- Job: carries the protective earth from a 13.3 mm² core into a 60 A outlet, and touches before the phases.
- Datum: the seat of the pin's head, z = 0, with the cable behind it.
- Outlet: sleeve for a 10 mm pin. The phase pins reach 66.5 mm in front of the seat, and earth must lead them by 1 to 3 mm. The shroud's mouth is 69 mm in front and must stay ahead of the tip.
- Holder: hole 10.3 mm across, opening to 11 mm at the seat. Behind it is a pocket 15.3 mm across and 28.3 mm long, with a flat 6.65 mm from the axis.
- Core: comes from behind in a ferrule 6.2 mm across and 15 mm long. It must be released with a hex key, through a 6 mm slot in the flat side, 11 to 26 mm behind the seat.
- Mating force about 69 N along the pin.
- Quantity: 10,000 a year.

Brass C360 turns and taps cleanly, and nickel plating protects the rubbing surface. The pin is turned from bar, milled flat on one side of the head, drilled and tapped.

It reaches 68.5 mm in front of its seat. That leads the phases by 2 mm and stays 0.5 mm inside the shroud. A 1.5 mm tip radius leads it into the sleeve.

The head is 15 mm across and 28 mm long, which leaves 0.3 mm of end play in its pocket. Its flat stops it from turning as the terminals are tightened.

The 7 mm wire bore is 17 mm deep for the 15 mm ferrule, and lies 2.5 mm off centre, away from the flat. Two M5 screws, 16 and 23 mm behind the seat, then have 5.5 mm of thread; on centre they would have 3 mm. The wall behind the bore is still 1.5 mm.

The part in OpenSCAD (millimetres):

```openscad
// Earth pin.

$fn = 96;

EARTH_D = 10;
TIP_R = 1.5;
EARTH_L = 68.5;
HEAD_D = 15;
HEAD_L = 28;
HEAD_FLAT = 6.5;
WIRE_BORE = 7;
WIRE_DEPTH = 17;
WIRE_OFFSET = 2.5;
TERMINAL_D = 5;
TERMINALS_Z = [16, 23];

d = EARTH_D;
length = EARTH_L;
eps = 0.01;

// Points of a quarter arc about c, from angle a to angle b
function arc(c, r, a, b, n = $fn / 4) =
    [for (i = [0 : n]) let (t = a + (b - a) * i / n) c + r * [cos(t), sin(t)]];

module pin() {
    rotate_extrude()
        polygon(concat(
            [[0, -length]],
            arc([d / 2 - TIP_R, -length + TIP_R], TIP_R, -90, 0),
            arc([d / 2 + 0.4, -0.4], 0.4, 180, 90),
            [
                [HEAD_D / 2 - 0.4, 0],
                [HEAD_D / 2, 0.4],
                [HEAD_D / 2, HEAD_L],
                [0, HEAD_L]
            ]
        ));
}

module flat() {
    translate([HEAD_FLAT, -HEAD_D, -2 * HEAD_L])
        cube([HEAD_D, 2 * HEAD_D, 4 * HEAD_L]);
}

module wire_bore() {
    translate([-WIRE_OFFSET, 0, HEAD_L - WIRE_DEPTH])
        cylinder(d = WIRE_BORE, h = WIRE_DEPTH + eps);
}

module terminals() {
    for (z = TERMINALS_Z)
        translate([-WIRE_OFFSET, 0, z])
            rotate([0, 90, 0])
                cylinder(d = TERMINAL_D, h = HEAD_D);
}

difference() {
    pin();
    flat();
    wire_bore();
    terminals();
}
```
